In a running robot's right thigh, this crank turns a drive's 400 N m into the push of a rod that bends the knee. Z runs inward from the drive's mounting face and X toward the rod's pin: the 80 mm output flange is at Z 4, with a 36 mm recess 3 mm deep, eight M6 screws on a 56 mm circle, the first 22.5 degrees off X, and an 8 mm dowel at X -28 standing out 6 mm; round the flange the drive's mounting plate, open 94 mm across, reaches to Z 7; the rod's eye, 29 mm across and 12 wide, sits at X 38, Z 28 on a 15 mm pin, and its shank, 16 mm wide and from 75 mm off the pin 22 mm thick, swings from 25 to 155 degrees off X toward +Y, with 10.5 kN at mid-swing and 25 kN at both ends. On the axis a fixed 20 mm journal with a 26 x 12 mm needle bearing begins at Z 36, and the room ends at Z 49 and at 61.5 mm radius; 30 a year.

Held by the drive alone, 25 kN at the rod would tilt its bearing, 37.5 mm away, with 940 N m. So the crank is a fork that also runs on the fixed journal. The journal then takes 18 kN and the drive 7.

It is milled from 7075 in one piece. Two cheeks leave a 13 mm slot, 0.5 mm clear on each side of the eye. The slot is open toward +Y, where the rod always lies, and a web on the other side ties the cheeks together. Near the pin the slot is 13 mm deeper, to clear the eye.

The far cheek is 13.5 mm thick and ends at Z 48, 1 mm short of the wall. The pin bore stops at Z 11, so the pin can't pass through toward the drive. It bears on 10 mm of the near cheek: 12,500 / (15 × 10) = 83 MPa. The eight M6 heads are reached through 11 mm bores in the far cheek.

CAD program (OpenSCAD, mm):

```openscad
// Right knee crank. A fork round the rod's eye, borne on both sides. Drawn on its drive's axis, with the rod's pin out along X and parallel to Z.
// It is drawn as the left one, with its slot toward -Y, and mirrored at the end.

$fn = 96;
eps = 0.01;

M6_CLEARANCE = 6.6;
M6_CAP_HEAD = 10;  // ISO 4762
PLAY = 0.04;  // on a pilot's diameter
LEAD_IN = 0.5;  // its chamfer
SLIP = 0.02;  // a dowel in the reamed hole of the piece that comes off
FACE = 4;
PILOT_DEEP = 3;
SEAT = 3;
CARRIER_LIP = 2.5;  // behind the inner ring

// The large drive
BEARING_WIDE = 13;
OUT_SCREWS = 8;
OUT_CIRCLE = 56;
OUT_GRIP = 8;
OUT_PILOT = 36;
DOWEL = [8, 28];  // diameter, length
GEAR_START = SEAT + BEARING_WIDE;

LARGE_PLATE = 7;
HUB = 70;
CRANK = 38;
CRANK_END = 14;  // radius round the rod's pin
KNEE_BEARING = 15;
CRANK_BEARING = 26;
FORK_PLAY = 0.5;  // each side of a rod's eye
ROD_WIDE = 12;
HEAD_Y = 28;

// The fork
CHEEK = 13.5;
FLOOR = 2.5;
EYE_FLOOR = 15.5;
PIN_FLOOR = 11;

near = HEAD_Y - ROD_WIDE / 2 - FORK_PLAY;
far = HEAD_Y + ROD_WIDE / 2 + FORK_PLAY;
face = far + CHEEK;

// A bolt circle. It begins half a step from X, so that it suits both hands.
module around(count, diameter) {
    for (k = [0 : count - 1])
        rotate([0, 0, (k + 0.5) * 360 / count])
            translate([diameter / 2, 0, 0])
                children();
}

module crank_body() {
    translate([0, 0, LARGE_PLATE + 1])
        linear_extrude(face - LARGE_PLATE - 1)
            hull() {
                circle(d = HUB);
                translate([CRANK, 0]) circle(r = CRANK_END);
            }
}

// The boss and spigot that sit on a drive's output flange.
module drive_hub() {
    spigot = (OUT_PILOT - PLAY) / 2;
    tip = FACE - PILOT_DEEP + 0.5;

    translate([0, 0, FACE])
        cylinder(d = HUB, h = LARGE_PLATE + 1 - FACE + eps);
    rotate_extrude()
        polygon([
            [0, tip],
            [spigot - LEAD_IN, tip],
            [spigot, tip + LEAD_IN],
            [spigot, FACE + eps],
            [0, FACE + eps]
        ]);
}

module output_dowel_hole() {
    dowel_foot = 0.5 - GEAR_START - CARRIER_LIP;
    dowel_floor = dowel_foot + DOWEL[1] + 1;

    translate([-OUT_CIRCLE / 2, 0, FACE - eps])
        cylinder(d = DOWEL[0] + SLIP, h = dowel_floor - FACE + eps);
}

module output_screw_holes() {
    translate([0, 0, FACE + OUT_GRIP])
        around(OUT_SCREWS, OUT_CIRCLE) {
            cylinder(d = M6_CAP_HEAD + 1, h = 40);
            translate([0, 0, -9]) cylinder(d = M6_CLEARANCE, h = 9 + eps);
        }
}

module fork_slot() {
    translate([-50, -50, near])
        cube([120, 50 + FLOOR, far - near]);
    // Room for the rod's eye
    translate([16, EYE_FLOOR, near])
        rotate([90, 0, 0])
            linear_extrude(EYE_FLOOR)
                offset(r = 6.3) offset(delta = -6.3)
                    square([54, far - near]);
}

mirror([0, 1, 0])
    difference() {
        union() {
            crank_body();
            drive_hub();
        }
        output_dowel_hole();
        fork_slot();
        output_screw_holes();
        translate([0, 0, -1])
            cylinder(d = CRANK_BEARING, h = face + 2);
        translate([CRANK, 0, PIN_FLOOR])
            cylinder(d = KNEE_BEARING, h = face - PIN_FLOOR + 1);
    }
```
